Splashes must not get into an industrial plug where its front and rear halves join. The halves go together by hand with a 22° twist, during which the front's rim slides round on the seal.

The datum is the end face of the front's rim, a flat ring from 52.4 to 58 mm across. In the closed plug, the rear half's flat ledge lies 1.3 mm behind it. On the ledge, the seal has a groove between a lip 52 mm across and a wall 58.2 mm across. A ramp on the joint can draw the halves together over the last 0.7 mm, by hand force only. The halves should not rattle afterwards. The seal has to stay in the rear half when an electrician opens the plug. We make 20,000 plugs a year.

Only hand force closes the joint, so the seal must be soft: self-adhesive closed-cell EPDM foam. Solid rubber in this groove would have little room to bulge.

The ring is 2 mm thick when free. The closed joint leaves 1.3 mm, a squeeze of 0.7 mm or 35%, which matches the ramp's travel. The foam's spring then keeps the two halves pressed apart against their joint, so they don't rattle.

It is 52 mm inside and 58 mm outside, to fill the groove. That leaves a 3 mm web, wide enough to cut cleanly from sheet with a steel-rule die in one stroke. The adhesive back holds it on the ledge while the rim slides over its other face, and when the plug is opened.

The model, in OpenSCAD:

```openscad
// Plug gasket.

$fn = 192;

SPIGOT_D = 58;
GASKET_BORE = 52;
GASKET_T = 2;

eps = 0.01;

module ring(outer_d, inner_d, z0, z1) {
    translate([0, 0, z0])
        difference() {
            cylinder(d = outer_d, h = z1 - z0);
            translate([0, 0, -eps])
                cylinder(d = inner_d, h = z1 - z0 + 2 * eps);
        }
}

ring(SPIGOT_D, GASKET_BORE, 0, GASKET_T);
```
